A wheel with magnets in its side measures distance, and this box holds the small sensor board that reads them. One a probe, 60 a year, under 20 m of water and scraped by duct joints.

It mounts on the leg link. Datum: x from the link's pivot toward the wheel axis at x 53; z 0 is the link's outer face; the box goes on the −y side.

- Link: 8 thick, side face at y −20. Hole of 8.5 through it at (24, −9.25). M2 threads at (26.5, −15.5) and (42.5, −15.5).
- Wheel: side face at y −5.5, axis at z −4, magnets at radius 10.5.
- Board: 18 × 4.8 × 0.8, lying along x. Its chip, 1.2 high, belongs at (42.3, −10).
- Lead: 2.5 mm, coming up through the link's hole.
- Axle nut: from x 49.8, beyond y −20.
- Duct wall: about 7 mm above the link at y −24.

The board can't be kept dry by a lid this small, so the box is a tray for resin: board and lead are laid in and potted as one. I mill it from 6061, which is not magnetic and lets the magnets' field through.

A pocket of 18.4 × 5.2, 2.6 deep, opens toward the link and puts the chip 11.9 mm from the wheel's axis, at the outer edge of the magnets' path. The wall on the wheel's side is 0.9 mm thick and runs 1 mm from the wheel. The roof above the pocket is 1.4 mm.

A post of 5 × 5.5 reaches down through the link. Its diagonal of 7.4 mm fits the 8.5 hole, and a 2.8 mm channel in it leads the cable into the pocket, so the lead's jacket ends in resin.

The box stands 4 mm above the link, inside the duct's 7. A 4 mm skirt laps the link's side and takes scrapes. It ends at x 49, short of the axle nut. Two countersunk M2 screws hold it.

The part in FreeCAD (millimetres):

```python
"""Upper odometer box. z = 0 lies on the link's outer face, and a skirt laps its side. Board and lead are laid into pocket and post, and potted on the bench as one."""

import FreeCAD as App
import Part
from FreeCAD import Vector

CLEAR = {2: 2.4, 2.5: 2.7, 3: 3.4, 4: 4.5}  # clearance holes
SINK_D = {2: 4.48, 3: 6.72, 4: 8.96}
PANEL_PLAY = 0.2
HANDS = (-1, 1)  # the side of its link on which each odometer lies
LINK_T = 8
KNEE_W = 40
BOX_FROM, BOX_TO, BOX_TAIL, BOX_TAIL_DROP, BOX_T = 21.5, 46, 49, 1, 4
BOX_SCREW_X = (26.5, 42.5)
BOX_SCREW_Y = 15.5
BOX_INNER = 6.5
HALL_X = 35.8
HALL_Y = 10
HALL_L = 18
HALL_W = 4.8
HALL_R = 1.2
HALL_DEPTH = 2.6
POST_L = 5
POST_W = 5.5
POST_SLOT_W = 2.8
POST = (BOX_FROM + POST_L / 2, BOX_INNER + POST_W / 2)


def box_body():
    side = KNEE_W / 2
    length = BOX_TO - BOX_FROM
    plate = Part.makeBox(length, side + BOX_T - BOX_INNER, BOX_T, Vector(BOX_FROM, BOX_INNER, 0))
    skirt = Part.makeBox(length, BOX_T, LINK_T, Vector(BOX_FROM, side, -LINK_T))
    tail = Part.makeBox(BOX_TAIL - BOX_TO, BOX_T, LINK_T - BOX_TAIL_DROP, Vector(BOX_TO, side, -LINK_T))
    post = Part.makeBox(POST_L, POST_W, LINK_T, Vector(BOX_FROM, BOX_INNER, -LINK_T))
    return plate.multiFuse([skirt, tail, post]).removeSplitter()


def hall_pocket():
    length = HALL_L + 2 * PANEL_PLAY
    width = HALL_W + 2 * PANEL_PLAY
    pocket = Part.makeBox(length, width, HALL_DEPTH, Vector(HALL_X - length / 2, HALL_Y - width / 2, 0))
    upright = [e for e in pocket.Edges if e.BoundBox.ZLength > HALL_DEPTH / 2]
    return pocket.makeFillet(HALL_R + PANEL_PLAY, upright)


def post_slot():
    # runs from the post into the pocket
    height = HALL_DEPTH + LINK_T
    end = Part.makeCylinder(POST_SLOT_W / 2, height, Vector(POST[0], POST[1], -LINK_T))
    run = Part.makeBox(POST_L, POST_SLOT_W, height, Vector(POST[0], POST[1] - POST_SLOT_W / 2, -LINK_T))
    return run.fuse(end).removeSplitter()


def screw_hole(x):
    hole_r = CLEAR[2] / 2
    sink_r = SINK_D[2] / 2
    sink_depth = sink_r - hole_r  # 90 degree countersink
    hole = Part.makeCylinder(hole_r, BOX_T, Vector(x, BOX_SCREW_Y, 0))
    sink = Part.makeCone(hole_r, sink_r, sink_depth, Vector(x, BOX_SCREW_Y, BOX_T - sink_depth))
    return hole.fuse(sink)


hand = HANDS[0]

box = box_body()
box = box.cut(hall_pocket())
box = box.cut(post_slot())
for x in BOX_SCREW_X:
    box = box.cut(screw_hole(x))
box = box.removeSplitter()
if hand < 0:
    box = box.mirror(Vector(0, 0, 0), Vector(0, 1, 0))

result = box
Part.show(result)
```
